Behind a desktop robot's computer, this part closes the case and holds up the rear end of its lid. In mm from the arm's turning axis, with z up from the base plate, the plate ends at y 208 and takes M3 screws from below at (±30, 199.5); the lid is 115 wide, ends at y 197.5, and rests at z 45.2 on M3 screws from above at (±52.3, 190). Suction cups are held by 7 mm nuts on the plate at (±63, 199), which a spanner must reach with the case closed, and students will lean on the lid; 2,000 a year, for indoor use.

A single folded sheet can be foot, wall and lid support at once. It is laser-cut from 1.52 mm 5052, bent three times and anodised black.

The lid ends 10.5 mm short of the plate's edge. The wall therefore rises upright for 28 mm and then leans in by 30°, which brings its top edge to the end of the lid. A 14 mm flange there carries the lid's screws.

Foot and flange both point inward, where a loose nut is awkward to hold, even through the case's open sides. Both have clinch nuts, so the foot is screwed from under the plate and the lid from above.

The wall is as wide as the lid, 115 mm, and would end 1.5 mm from the cups' nuts. The foot and the lowest 5 mm of the wall are cut back to 92 mm, which leaves 13 mm beside each nut for a spanner. The wall also has three slots and four 4 mm holes.

The part in CadQuery (millimetres):

```python
"""Cover rear. x and y are the brief's; z starts at the desk, 12.08 below the top of the base plate."""

import math
import cadquery as cq

SHEET, BEND_R = 1.52, 1.6  # brackets, decks and cover
BEND_OUT = SHEET + BEND_R
PLATE_T = 2.28
CLINCH = {3: (4.2, 6.3, 1.5), 4: (5.4, 7.9, 2)}  # thread: hole, body, height
CUP_H = 9.8
PLATE_TOP = CUP_H + PLATE_T
COVER_W, COVER_TOP, COVER_SLOPE = 115, 57.3, 30  # slope: from upright
COVER_REAR, COVER_KNEE, REAR_FLANGE, REAR_FOOT, REAR_FOOT_W = 208, 40, 184, 194.5, 92
REAR_FOOT_SCREWS = [(30, 199.5), (-30, 199.5)]
REAR_SLOT_X, REAR_SLOT_Z, REAR_SLOT, REAR_TOP_SLOT, REAR_TOP_UP = 20, 25, (21, 5), (38, 6), 7
REAR_HOLE_X, REAR_HOLE_Z, REAR_HOLE_D = 46, (21, 29), 4
LID_SCREWS = [(s * 52.3, y) for y in (87, 190) for s in (1, -1)]

slope = math.radians(COVER_SLOPE)
brow = COVER_REAR - (COVER_TOP - COVER_KNEE) * math.tan(slope)

# section of the folded sheet, in y and z
outer = [
    (REAR_FOOT, PLATE_TOP),
    (COVER_REAR, PLATE_TOP),
    (COVER_REAR, COVER_KNEE),
    (brow, COVER_TOP),
    (REAR_FLANGE, COVER_TOP),
]
inner = [
    (REAR_FOOT, PLATE_TOP + SHEET),
    (COVER_REAR - SHEET, PLATE_TOP + SHEET),
    (COVER_REAR - SHEET, COVER_KNEE - SHEET * math.tan(slope / 2)),
    (brow - SHEET * math.tan((math.pi / 2 - slope) / 2), COVER_TOP - SHEET),
    (REAR_FLANGE, COVER_TOP - SHEET),
]
section = cq.Sketch().polygon([*outer, *reversed(inner), outer[0]])
for corners, radius in ((inner, BEND_R), (outer, BEND_OUT)):
    for y, z in corners[1:-1]:
        section = section.vertices(cq.selectors.NearestToPointSelector((y, z, 0))).fillet(radius).reset()

wall = cq.Workplane("YZ").placeSketch(section).extrude(COVER_W / 2, both=True)

# the foot is narrower, to pass the cups' nuts
reliefs = (
    cq.Workplane("XZ")
    .pushPoints([(-COVER_W / 2, PLATE_TOP), (COVER_W / 2, PLATE_TOP)])
    .rect(COVER_W - REAR_FOOT_W, 2 * (BEND_OUT + 2))
    .extrude(-COVER_REAR)
    .edges("|Y")
    .fillet(1)
)
wall = wall.cut(reliefs)

# free corners of the foot and of the top flange
wall = wall.edges("|Z").filter(lambda e: e.Center().y < REAR_FOOT + 1).fillet(3)

# slots and holes in the upright wall
wall = (
    wall.copyWorkplane(cq.Workplane("XZ", origin=(0, COVER_REAR, 0)))
    .pushPoints([(REAR_SLOT_X, REAR_SLOT_Z), (-REAR_SLOT_X, REAR_SLOT_Z)])
    .slot2D(*REAR_SLOT)
    .cutBlind(SHEET)
    .pushPoints([(s * REAR_HOLE_X, z) for s in (1, -1) for z in REAR_HOLE_Z])
    .circle(REAR_HOLE_D / 2)
    .cutBlind(SHEET)
)

# slot in the leaning wall
leaning = cq.Plane(
    origin=(0, COVER_REAR, COVER_KNEE),
    xDir=(-1, 0, 0),
    normal=(0, math.cos(slope), math.sin(slope)),
)
wall = (
    wall.copyWorkplane(cq.Workplane(leaning))
    .pushPoints([(0, REAR_TOP_UP)])
    .slot2D(*REAR_TOP_SLOT)
    .cutBlind(-SHEET)
)

# screw holes in the foot and in the top flange
wall = (
    wall.copyWorkplane(cq.Workplane("XY", origin=(0, 0, PLATE_TOP)))
    .pushPoints(REAR_FOOT_SCREWS)
    .circle(CLINCH[3][0] / 2)
    .cutBlind(SHEET)
    .copyWorkplane(cq.Workplane("XY", origin=(0, 0, COVER_TOP)))
    .pushPoints(LID_SCREWS[2:])
    .circle(CLINCH[3][0] / 2)
    .cutBlind(-SHEET)
)

result = wall
```
